At the end of a pipette's measured stroke the thumb should meet a clear stop, then be able to push 4 mm further to a hard one. This part is that yielding stop.

Heights are from a fixed shoulder in the handle, z 0, with a Ø10.4 hole. The plunger comes down through the part. It is Ø12 with a Ø9.4 end, 8.7 long, that goes on through the shoulder. The step between the two must land at z 5.5. Above, a ring with a Ø12.2 bore and flat underside at z 15 limits the part's rise; it can be adjusted 2 mm down. A coil spring, Ø17.6 outside, 1.2 mm wire, 1.37 N/mm and 24.5 free, stands on the shoulder and should hold the part up with 15 N. The well is Ø18.6 at the bottom, wider above. Thumbs may press with 50 N at the hard stop. 50,000 a year.

A 15 N preload means 15 / 1.37 = 11 mm of compression, so the spring must end at z 13.5. The plunger has to land at z 5.5, well below that. A cup answers both: a flange at the top for the spring, and a floor low down for the plunger.

The part is 11 high, so it rests 4 mm above the shoulder, which is the extra travel. The floor is 1.5 thick, with a 10.4 hole for the plunger's end. The Ø12 step lands on a ring of 28 mm², and 50 N gives 1.8 MPa there. The cup's foot then stands squarely on the shoulder, so the floor is backed up at the hard stop.

The wall is about 1 mm, Ø14.4 outside, inside the spring's 15.2 bore. The flange is Ø18.2 and clears the well. The mouth is flared to guide the plunger. It is a simple two-plate moulding in acetal, which slides and takes repeated knocks.

The model, in OpenSCAD:

```openscad
// Stop cup. Here z 0 is its foot, which rests at z 4 above the handle's shoulder.

$fn = 180;

DRAFT = 0.6;
SLOPE = tan(DRAFT);
NECK_D = 10.4;
CUP_H = 11;
CUP_FLOOR = 1.5;
CUP_D = 14.4;
CUP_FLANGE_D = 18.2;
STEM_D = 12;

r = CUP_D / 2;
inner = STEM_D / 2 + 0.2;
hole = NECK_D / 2;
flange = CUP_H - CUP_FLOOR;

module cup() {
    rotate_extrude()
        polygon([
            [hole, 0],
            [r, 0],
            [r + flange * SLOPE, flange],
            [CUP_FLANGE_D / 2, flange],
            [CUP_FLANGE_D / 2, CUP_H],
            [inner + 0.7, CUP_H],
            [inner + flange * SLOPE, CUP_H - 1],
            [inner, CUP_FLOOR],
            [hole, CUP_FLOOR]
        ]);
}

cup();
```
